Two hydraulic hoses, 17 mm outside, run side by side beneath a 42 mm aluminium tube, with a 3 mm wall, on an underwater sled. Measured from the tube's axis, the hoses lie 37 mm below and 16 mm to each side. This part holds them there, and lets each be put in or taken out sideways by hand without opening its couplings. In the tube's underside, on the centre line, is a 3.9 mm pilot hole for a 4.8 mm tapping screw, 32 mm long. The load is only the hoses' weight and their shaking in sea water. The yearly need is 30.

Light load and sideways access suit a springy clip. I print it in PETG, lying flat, so that every layer holds the whole outline of the jaws and they flex along the layers, not across them. At 30 a year a mould would not pay.

Each hose lies in a 19 mm bore, open to the side through a 15.5 mm mouth. The 17 mm hose is squeezed by 1.5 mm as it goes in, and then lies loose. The body is 60 mm wide and 20 mm thick.

A hollow of 42 mm diameter in the top seats on the tube and stops the guide rocking. The screw comes from below through the web between the hoses. Its head sits 41 mm under the tube's axis in a 10 mm counterbore, so the tip reaches 9 mm past the inside of a 3 mm tube wall.

The model, in build123d:

```python
"""Hose guide. It hangs under the tube, and a hose clips in from each side; the origin lies on the tube's axis, with Y up and Z along the tube."""

from build123d import *

Y = Vector(0, 1, 0)
Z = Vector(0, 0, 1)
ORIGIN = Vector(0, 0, 0)
TUBE_D = 42
HOSE_D = 17
HOSE_X = 16
HOSE_DROP = 37
GUIDE_W = 60
GUIDE_T = 20
GUIDE_SEAT = 41
GUIDE_MOUTH = 15.5


def rod(at, along, d, length, mode=Mode.ADD):
    add(Solid.make_cylinder(d / 2, length, Plane(Vector(at), z_dir=along)), mode=mode)


def hole(at, along, d, depth):
    rod(at, along, d, depth, Mode.SUBTRACT)


def slab(x, y, z, mode=Mode.ADD):
    """A box between two values on each axis."""
    add(Solid.make_box(*(abs(b - a) for a, b in (x, y, z)), Plane((min(x), min(y), min(z)))), mode=mode)


def about(size, middle=0):
    return middle - size / 2, middle + size / 2


def outline(points, radii=None, plane=Plane.XY):
    """A polygon with a radius, or none, at each corner."""
    with BuildSketch() as sketch:
        Polygon(*points, align=None)
        for point, radius in zip(points, radii or ()):
            if radius:
                fillet(sketch.vertices().sort_by_distance((*point, 0))[0], radius)
    return plane * sketch.sketch.face() if sketch.sketch.face().normal_at().Z > 0 else plane * -sketch.sketch.face()


def panel(width, length, radius):
    return outline([(-width / 2, -length / 2), (width / 2, -length / 2), (width / 2, length / 2), (-width / 2, length / 2)], [radius] * 4)


with BuildPart() as piece:
    extrude(Pos(0, -HOSE_DROP + 4) * panel(GUIDE_W, 38, 12), GUIDE_T / 2, both=True)
    hole(Z * -GUIDE_T, Z, TUBE_D, 2 * GUIDE_T)
    for x in about(2 * HOSE_X):
        hole((x, -HOSE_DROP, -GUIDE_T), Z, HOSE_D + 2, 2 * GUIDE_T)
        slab((x, 3 * x), about(GUIDE_MOUTH, -HOSE_DROP), about(2 * GUIDE_T), Mode.SUBTRACT)
    hole(ORIGIN, -Y, 5.3, GUIDE_SEAT)
    hole(Y * -GUIDE_SEAT, -Y, 10, GUIDE_SEAT)

result = piece.part
```
